The squeeze lever of a hand valve swings on a lug, and this piece, with a bought screw, is its pivot.

- The lever's fork is 22 mm wide, with 6.6 mm eyes in two 5.5 mm cheeks.
- The lug between them is 10 mm wide, with a 6.5 mm hole.
- The screw is an M4 × 10 pan head, 8 mm across, put in from the far side.
- The lever must swing freely through about 18° after the screw is tight.
- A hard squeeze puts 150 N across the pivot.
- Wet kitchen, hot water and detergent; removable with screwdrivers.
- 20,000 a year.

If the screw clamped the fork, the lever would bind. So the barrel is 22.5 mm long against a 22 mm fork: the screw tightens on the barrel's end and leaves 0.5 mm of play.

The barrel is 6.4 mm across, loose in both eyes and lug. Its M4 hole is tapped 11.5 mm deep, more than the screw needs. At the lug's edge on that side the section is a ring of 19.6 mm², and half of 150 N shears it at under 4 MPa.

Stainless 304 resists the wet. At this volume the blank is cold headed, then slotted, drilled and tapped. The 10 mm head is within twice the wire's diameter, which heading can form, and covers the eye's edge by 1.7 mm. A 1.2 mm slot lets a second screwdriver hold it.

CAD program (FreeCAD, mm):

```python
"""Sleeve nut."""

import FreeCAD as App
import Part
from FreeCAD import Vector

M4 = (4, 0.7, 3.3)
BREAK, DRILL_POINT = 0.3, 0.3  # a broken edge; a drill's point, in diameters
BARREL_D = 6.4
BARREL_L = 22.5
NUT_HEAD_D = 10
NUT_HEAD_T = 2.2
NUT_SLOT, NUT_TAP, NUT_DRILL = 1.2, 11.5, 13


def socket(thread, tapped, drilled):
    """A tapped hole from z = 0 down, with the drill's point."""
    major, _, core = thread
    point = DRILL_POINT * core
    return Part.makeCylinder(major / 2, tapped, Vector(0, 0, -tapped)).multiFuse([
        Part.makeCylinder(core / 2, drilled, Vector(0, 0, -drilled)),
        Part.makeCone(0, core / 2, point, Vector(0, 0, -drilled - point)),
    ])


barrel = Part.makeCylinder(BARREL_D / 2, BARREL_L)
barrel = barrel.makeChamfer(BREAK, [e for e in barrel.Edges if e.BoundBox.ZMin > BARREL_L - 0.01])
head = Part.makeCylinder(NUT_HEAD_D / 2, NUT_HEAD_T, Vector(0, 0, -NUT_HEAD_T))
head = head.makeChamfer(1, [e for e in head.Edges if e.BoundBox.ZMax < -NUT_HEAD_T + 0.01])
slot = Part.makeBox(
    2 * NUT_HEAD_D, NUT_SLOT, 2 * NUT_SLOT,
    Vector(-NUT_HEAD_D, -NUT_SLOT / 2, -NUT_HEAD_T - NUT_SLOT),
)

nut = (
    barrel.fuse(head)
    .cut(socket(M4, NUT_TAP, NUT_DRILL).translated(Vector(0, 0, BARREL_L)))
    .cut(slot)
    .removeSplitter()
)

result = nut
Part.show(result)
```
